- Passes a finger's push through the side wall of a small drone to a switch inside.
- Datum: middle of the hole, on the flat seat inside the wall; outward is positive.
- Hole: rounded slot, 8.3 x 4.1 mm at its narrow inner end. The wall's outer face is about 1.7 mm out.
- The flat seat is 12 mm long in the slot's direction.
- Switch plunger: tip 3.07 mm behind the seat, on the hole's axis; 1.6 N, 0.25 mm of travel. It must not be held down at rest.
- The button must not fall out, and is fitted from inside.
- A thumb may push with 20 N.
- 50,000 a year.

One ABS moulding does it, with no spring of its own, because the switch returns it. The head is a slot shape of 8 x 3.8 mm, 0.3 mm smaller than the hole each way. It is 2.3 mm high, so it stands about 0.6 mm proud and ends about flush when pressed. Its outer edge is rounded by 0.4 mm.

A flange 11 mm long and 1.1 mm thick keeps it in. It catches at the two ends of the slot only, by about 1.3 mm each.

Behind the flange a 2 mm stem reaches to 2.75 mm behind the seat. That leaves 0.3 mm before the plunger, so tolerances don't switch the drone on. At 20 N the stem carries 20/3.0 = 7 MPa, which is little for ABS.

Two blind holes from behind core out the head's ends, to walls of about 1 mm, so that the face doesn't sink there. The middle stays solid, 2.8 mm wide between the holes and 5 mm deep with the stem, so the face may sink slightly over the stem. That is a matter of looks only; the push isn't affected.

The model, in OpenSCAD:

```openscad
// Power button. z points out of the flank from the seat of its flange.

$fn = 96;

DRAFT = 1.0;
BUTTON_W = 8;
BUTTON_H = 3.8;
BUTTON_SEAT_X = 20.5;
BUTTON_OUT = 2.3;
BUTTON_GAP = 0.3;
SWITCH_X = 14.7;

FLANGE_T = 1.1;
eps = 0.01;

straight = (BUTTON_W - BUTTON_H) / 2;


// Round posts or holes, d across at z0, that narrow toward z1.
// The wide end runs on by eps.
module posts(points, d, z0, z1) {
    h = abs(z1 - z0);
    for (p = points)
        translate([p[0], p[1], z0])
            mirror([0, 0, z1 < z0 ? 1 : 0])
                translate([0, 0, -eps])
                    cylinder(h = h + eps,
                             r1 = d / 2 + eps * tan(DRAFT),
                             r2 = d / 2 - h * tan(DRAFT));
}


// Round end of the cap: a drafted wall with its top edge rounded by r.
module cap_end(d, h, r, steps = 24) {
    zc = h - r;
    xc = d / 2 - zc * tan(DRAFT) - r / cos(DRAFT);
    rotate_extrude()
        polygon(concat(
            [[0, -eps], [d / 2 + eps * tan(DRAFT), -eps]],
            [for (i = [0 : steps])
                let (a = DRAFT + (90 - DRAFT) * i / steps)
                [xc + r * cos(a), zc + r * sin(a)]],
            [[0, h]]
        ));
}


module cap() {
    hull()
        for (sx = [-1, 1])
            translate([sx * straight, 0, 0])
                cap_end(BUTTON_H, BUTTON_OUT, 0.4);
}


// Rounded plate below z = 0, smaller by its draft at the bottom.
module flange(w, h, r, t) {
    hull()
        for (sx = [-1, 1], sy = [-1, 1])
            translate([sx * (w / 2 - r), sy * (h / 2 - r), -t])
                cylinder(h = t, r1 = r - t * tan(DRAFT), r2 = r);
}


difference() {
    union() {
        cap();
        flange(BUTTON_W + 3, BUTTON_H + 0.2, 0.6, FLANGE_T);
        posts([[0, 0]], 2, -FLANGE_T, SWITCH_X + 2.75 + BUTTON_GAP - BUTTON_SEAT_X);
    }
    posts([for (sx = [-1, 1]) [sx * (straight + 0.1), 0]], 1.6, -FLANGE_T, BUTTON_OUT - 1);
}
```
